Design the spindle of a hand-cranked bench coil winder, 2,000 a year, which carries the coil overhung and must run true within 0.1 mm at its nose. Measured from the nose end, a slip-on arbor with a 15 mm socket covers the first 40 mm and has M6 set screws at 12 and 28 mm; 6202 ball bearings (15 mm bore, 11 mm wide) lie at 57 to 68 and 180 to 191 mm, pressed toward each other with 100 N; a magnet collar of 19.05 mm bore sits at 134 to 148 mm; a pinion of 14 mm bore starts at 202 mm, with a 4 mm cross pin at 217.5 mm; and a handwheel turns beyond 258 mm. The wire pulls with up to 100 N, 130 mm outside the middle of the nose bearing, and the pinion brings up to 4 Nm.

The coil hangs outside the bearings, so bending is the main load: 100 N x 130 mm = 13 Nm, or 39 MPa in a 15 mm shaft. C45 carries that easily. The spindle is turned from bar, and its seats are ground because the nose must run within 0.1 mm.

A 19 mm waist, 112 mm long, gives each bearing a shoulder 2 mm high to take the 100 N, and it also carries the magnet collar. The bearing seats are 15.01 mm for a light press. The nose is 14.98 mm, so the bearing slides freely along it to its seat and the arbor's socket fits closely.

A flat 6 mm from the axis runs from 7 to 33 mm, under both arbor screws. Full round is left at each end of it to centre the socket. At the tail, a step down to 13.98 mm fits the pinion's bore, and a 4 mm cross hole takes its pin. The overall length of 254 mm stays 4 mm short of the wheel.

CAD program (OpenSCAD, mm):

```openscad
// Spindle, lying along z with x up. The nose end is at z = -125, so z = 0 lies 125 mm from it.

$fn = 96;

GEAR_Y = 78;
GEAR_W = 9;
PINION_W = 11;
PIN_D = 4;
PIN_AT = 15.5;
PINION_Y = GEAR_Y - (PINION_W - GEAR_W) / 2;
RUN = 0.04;
SLIP = 0.02;
CHAMFER = 0.5;
BEARING_BORE = 15;
BEARING_W = 11;
BEARING_Y = 57;
WAVE_H = 2;
TAIL_BEARING_Y = BEARING_Y - WAVE_H;
NOSE_Y = -125;
TAIL_Y = 129;
TAIL_D = 14;
WAIST_D = 19;
FLAT_R = 6;  // under the nose, for the arbor's screws
FLAT_L = 26;
SOCKET_L = 40;
FLAT_Y = NOSE_Y + SOCKET_L / 2;

// The corners of a shaft with chamfered ends, from its [diameter, end] steps.
function stepped(start, steps, edge = CHAMFER) =
    let (last = len(steps) - 1)
    [
        [steps[0][0] - 2 * edge, start],
        for (i = [0 : last])
            each [
                [steps[i][0], i == 0 ? start + edge : steps[i - 1][1]],
                [steps[i][0], steps[i][1] - (i == last ? edge : 0)]
            ],
        [steps[last][0] - 2 * edge, steps[last][1]]
    ];

// A body of revolution from [diameter, z] corners.
module turned(outline) {
    rotate_extrude()
        polygon([for (c = outline) [c[0] / 2, c[1]]]);
}

SPINDLE = stepped(NOSE_Y, [
    [BEARING_BORE - SLIP, -BEARING_Y - BEARING_W],
    [BEARING_BORE + 0.01, -BEARING_Y],
    [WAIST_D, TAIL_BEARING_Y],
    [BEARING_BORE + 0.01, TAIL_BEARING_Y + BEARING_W],
    [BEARING_BORE - RUN, PINION_Y],
    [TAIL_D - SLIP, TAIL_Y]
]);

difference() {
    turned(concat(SPINDLE, [[0, TAIL_Y], [0, NOSE_Y]]));

    translate([-2 * FLAT_R, -BEARING_BORE / 2, FLAT_Y - FLAT_L / 2])
        cube([FLAT_R, BEARING_BORE, FLAT_L]);

    translate([0, 0, PINION_Y + PIN_AT])
        rotate([90, 0, 0])
            cylinder(d = PIN_D, h = 2 * TAIL_D, center = true);
}
```
